Three fill wells of a flooded battery are closed by one of these; a battery has two, so a million are made a year. The wells are 19 mm wide at their flat top, narrow by 1.5° a side and stand in a row at 47.15 mm. The piece is pushed in by hand, seals against gas and is levered out with a screwdriver. Gas from all three wells gathers in it, while acid spray must run back to its own well. Heights count from the well tops. A lid, 45.1 × 131.6 mm with cut corners, is welded in; its 1.2 mm skirt lands at 3.0 and its plate's underside lies at 7.7. From it a splash guard up to 14 mm wide hangs to −4 in the middle well, and 11 mm bells hang to −3 in the outer ones. The outline must stay within 51.5 × 138 mm.

PP withstands the acid, welds to the lid and bends enough to seal, so no rubber rings are needed.

Each of the three barrels is 12 mm long and clears its well by 0.2 mm a side, except at its end. There a lip 0.75 mm thick flares to 0.25 mm over the well's diameter. The skirt that carries it hangs free for 7 mm below the barrel's floor, so it yields to a hand's push and strips off the mould.

Inside, the chamber's floor falls 1.2 mm toward the barrels, and each barrel has a conical floor with a 4 mm drain. The cones lie below the guard and the bells.

The body is 48.5 × 135 mm. It stops on a rim set in 1.7 mm from the edge and 1.5 high, which leaves a gap for the screwdriver. A flat land inside the wall takes the lid's skirt.

The model, in build123d:

```python
"""Vent body."""

from math import radians, tan
from build123d import *

DRAFT = 1
CASE_L = 286
CELLS = 6
WALL = 2.2
PARTITION = 1.3
CELL_PITCH = (CASE_L - 2 * WALL + PARTITION) / CELLS
WELL_D = 19
WELL_TAPER = 1.5
VENT_W = 48.5
VENT_L = 135
VENT_CORNER = 7.5
VENT_NECK = 1.5
VENT_H = 7.7
LID_IN = 1.7
VENT_WALL = 1.5
THIN = 1.2
VENT_FLOOR = VENT_NECK + VENT_WALL
BARREL_L, BARREL_WALL, BARREL_PLAY, FUNNEL_Z, DRAIN_Z = 12, 0.8, 0.2, -5, -9
FLARE_L, FLARE_T, FLARE_GRIP = 4, 0.75, 0.25  # each barrel ends in a thin lip, this much larger than its well
DISH_R = 32
DISH_FALL = 1.2


def run(height, angle):
    """How far a drafted face leans over a height."""
    return height * tan(radians(angle))


def level(z):
    return Plane.XY.offset(z)


def sides(builder):
    return builder.faces().filter_by(Plane.XY, reverse=True)


def vent_plan(inset):
    """The vent cap's outline with its cut corners, drawn in by inset."""
    with BuildSketch() as plan:
        Rectangle(VENT_W - 2 * inset, VENT_L - 2 * inset)
        chamfer(plan.vertices(), VENT_CORNER - inset + run(inset, 22.5))
    return plan.sketch


def barrel_side(depth, out=0):
    """A point of a barrel's section, which follows the well's taper."""
    return WELL_D / 2 - BARREL_PLAY - run(depth, WELL_TAPER) + out, -depth


def dishes(z, inset):
    """The chamber's floor falls toward each barrel, so that acid runs back to its own cell."""
    with BuildPart() as part:
        with Locations((0, 0, z - DISH_FALL / 2)):
            with GridLocations(0, CELL_PITCH, 1, 3):
                Cone(WELL_D / 2 - 2, DISH_R, DISH_FALL)
        with BuildSketch():
            add(vent_plan(inset))
        extrude(amount=VENT_H, mode=Mode.INTERSECT)
    return part.part


def barrel_room():
    """The inside of a barrel, down to the drain hole in its funnel."""
    with BuildPart() as room:
        with BuildSketch(Plane.XZ):
            Polygon((0, DRAIN_Z), (2, DRAIN_Z), (2.1, DRAIN_Z + 0.8), barrel_side(-FUNNEL_Z - 1.2, -BARREL_WALL),
                    barrel_side(-VENT_FLOOR, -BARREL_WALL), (0, VENT_FLOOR), align=None)
        revolve()
    return room.part


def vent_room():
    """The gas chamber that three barrels share."""
    barrel = barrel_room()
    with BuildPart() as room:
        with BuildSketch(level(VENT_H)):
            add(vent_plan(VENT_WALL))
        extrude(amount=VENT_FLOOR - VENT_H)
        draft(sides(room), level(VENT_H), -DRAFT)
        add(dishes(VENT_FLOOR, LID_IN + THIN + 0.5))
        with GridLocations(0, CELL_PITCH, 1, 3):
            add(barrel)
    return room.part


proud = BARREL_PLAY + FLARE_GRIP / 2
side = ((-FUNNEL_Z, -2 * BARREL_WALL - 0.2), (-FUNNEL_Z, -BARREL_WALL - 0.2), (BARREL_L - FLARE_L, -FLARE_T), (BARREL_L, proud - FLARE_T),
        (BARREL_L, proud), (BARREL_L - FLARE_L, 0), (-VENT_NECK, 0))
with BuildPart() as barrel:  # its skirt hangs free below the funnel, so that the lip gives to a hand's push
    with BuildSketch(Plane.XZ):
        Polygon((0, DRAIN_Z), (3, DRAIN_Z), *[barrel_side(*point) for point in side], (0, VENT_NECK), align=None)
    revolve()
with BuildPart() as body:
    with BuildSketch(level(VENT_NECK)):
        add(vent_plan(0))
    extrude(amount=VENT_H - VENT_NECK, taper=2)
    with BuildSketch():  # the rim stops on the plinth and leaves a gap to pry in
        add(vent_plan(LID_IN))
        add(vent_plan(LID_IN + THIN), mode=Mode.SUBTRACT)
    extrude(amount=VENT_NECK)
    add(dishes(VENT_NECK, LID_IN + THIN / 2))
    with GridLocations(0, CELL_PITCH, 1, 3):
        add(barrel.part)
    add(vent_room(), mode=Mode.SUBTRACT)

result = body.part
```
